In an underwater probe stage, this part rides on two fore-and-aft carriages and carries the cross slide. Each carriage has a 120 × 120 top with four M8 holes, 40 across by 100 along; their centres lie 178 mm either side of the middle. Measured forward from those centres, two 23 mm wide rails, 520 long, run across at 145 and 235; they start 360 left of the middle and are screwed from below with M6 every 60 mm. Screw blocks, 25 thick, stand at both ends of the travel, their axis at 197, each held from below by two M8 screws 36 apart. Between the carriages stand the two ears that carry the stage, 216 across their outsides; with the carriages fully back, they reach 105 ahead of the carriages' centres at the bed's height. The load is up to 700 N, taken as centred 590 ahead of the carriages. The rails must lie parallel, in sea water. Two are made a year.

Rails that aren't parallel would jam the slide, so one wide lane serves both: 113 mm across and 3 deep, with a rail against each shoulder. It is milled while the bed is screwed down as on its carriages, so tightening the bolts later doesn't bend it out of true.

The blank is cut from 30 mm 6061 plate. A cross bar 623 long and 180 wide carries rails and blocks, and two tails 120 wide reach back over the carriages. Between the tails it is left open for the stage's ears: the gap is 236 wide, which leaves 10 mm on each side, and the bar's rear edge, 115 ahead of the carriages' centres, clears them by 10 mm too.

The tails do the bending. In front of a carriage the load makes 700 N × 530 mm = 371 N m; if one tail took it all, 120 × 30² / 6 = 18,000 mm³ gives 21 MPa. A threaded hole takes a zinc disc against corrosion.

CAD program (FreeCAD, mm):

```python
"""Cross bed. The origin lies on its underside, on the middle line, 205 behind the carriages' centres; +y is forward, +x right."""

import math

import FreeCAD as App
import Part
from FreeCAD import Vector

LANE_DEPTH = 3  # each rail lies in a milled lane, against its shoulder
RAIL_W = 23
RAIL_PITCH = 60
SLIDE_W = 120
CARRIAGE_L = 120
CARRIAGE_HOLES = (40, 100)
SCREW_X = -38
BLOCK_T = 25
BLOCK_SCREW_X = 18
SLIDES = {"Y": (200, 50, 160), "X": (400, 145, 160), "Z": (200, 170, 20)}  # travel, where the carriage stands, the motor's neck
Y_SLIDE_X = 178
Y_SLIDE_START = 95
X_SLIDE_START = -360
X_SLIDE_Y = 440
BED_T = 30
X_RAILS = (0, -90)
CROSS_REAR = -120
BED_ANODE = (-310, 395)
CLEAR = {3: 3.4, 4: 4.5, 5: 5.5, 6: 6.6, 8: 9, 10: 11, 12: 13.5, 16: 17.5, 20: 22}


def corners_of(size, centre=(0, 0)):
    return [(centre[0] + a * size[0] / 2, centre[1] + b * size[1] / 2) for a, b in ((-1, -1), (1, -1), (1, 1), (-1, 1))]


def outline(corners):
    """A polygon of square corners (x, y, radius)."""
    points = [Vector(x, y, 0) for x, y, radius in corners]
    arcs = []
    for i, (x, y, radius) in enumerate(corners):
        corner = points[i]
        back = (points[i - 1] - corner).normalize() * radius
        ahead = (points[(i + 1) % len(points)] - corner).normalize() * radius
        middle = corner + (back + ahead) * (1 - math.sqrt(0.5))
        arcs.append((corner + back, middle, corner + ahead))
    edges = []
    for arc, following in zip(arcs, arcs[1:] + arcs[:1]):
        edges.append(Part.Arc(*arc).toShape())
        edges.append(Part.LineSegment(arc[2], following[0]).toShape())
    return Part.Face(Part.Wire(edges))


def holes(d, spots):
    """Through holes along Z."""
    return [Part.makeCylinder(d / 2, BED_T + 2, Vector(x, y, -1)) for x, y in spots]


def block(low, high):
    return Part.makeBox(*[b - a for a, b in zip(low, high)], Vector(*low))


Y_CARRIAGE = Y_SLIDE_START + SLIDES["Y"][1] + CARRIAGE_L / 2
X_LANE = (X_SLIDE_Y + X_RAILS[1] - RAIL_W / 2, X_SLIDE_Y + RAIL_W / 2)


def slide_span(axis):
    return SLIDES[axis][0] + CARRIAGE_L


def block_screws(axis):
    """Places on a slide's bed, across and along its travel."""
    return corners_of((2 * BLOCK_SCREW_X, slide_span(axis) + BLOCK_T), (SCREW_X, slide_span(axis) / 2))


def rail_screws(axis):
    span = slide_span(axis)
    gaps = (span - 20) // RAIL_PITCH
    return [span / 2 + RAIL_PITCH * (k - gaps / 2) for k in range(gaps + 1)]


BED_HOLES = [p for k in (-1, 1) for p in corners_of(CARRIAGE_HOLES, (k * Y_SLIDE_X, Y_CARRIAGE))]

left, rear, front = X_SLIDE_START - BLOCK_T, X_SLIDE_Y + CROSS_REAR, X_SLIDE_Y + SLIDE_W / 2
inner, outer, tail = Y_SLIDE_X - SLIDE_W / 2, Y_SLIDE_X + SLIDE_W / 2, Y_CARRIAGE - CARRIAGE_L / 2
edge = outline([(left, front, 5), (left, rear, 5), (-outer, rear, 40), (-outer, tail, 8), (-inner, tail, 8), (-inner, rear, 12),
                (inner, rear, 12), (inner, tail, 8), (outer, tail, 8), (outer, front, 8)])
piece = edge.extrude(Vector(0, 0, BED_T))
piece = piece.cut(block((left, X_LANE[0], BED_T - LANE_DEPTH), (outer, X_LANE[1], BED_T)))
piece = piece.cut(
    holes(CLEAR[8], BED_HOLES + [(X_SLIDE_START + z, X_SLIDE_Y + x) for x, z in block_screws("X")])
    + holes(CLEAR[6], [(X_SLIDE_START + z, X_SLIDE_Y + x) for x in X_RAILS for z in rail_screws("X")])
    + holes(8, [BED_ANODE])
)

result = piece.removeSplitter()
Part.show(result)
```
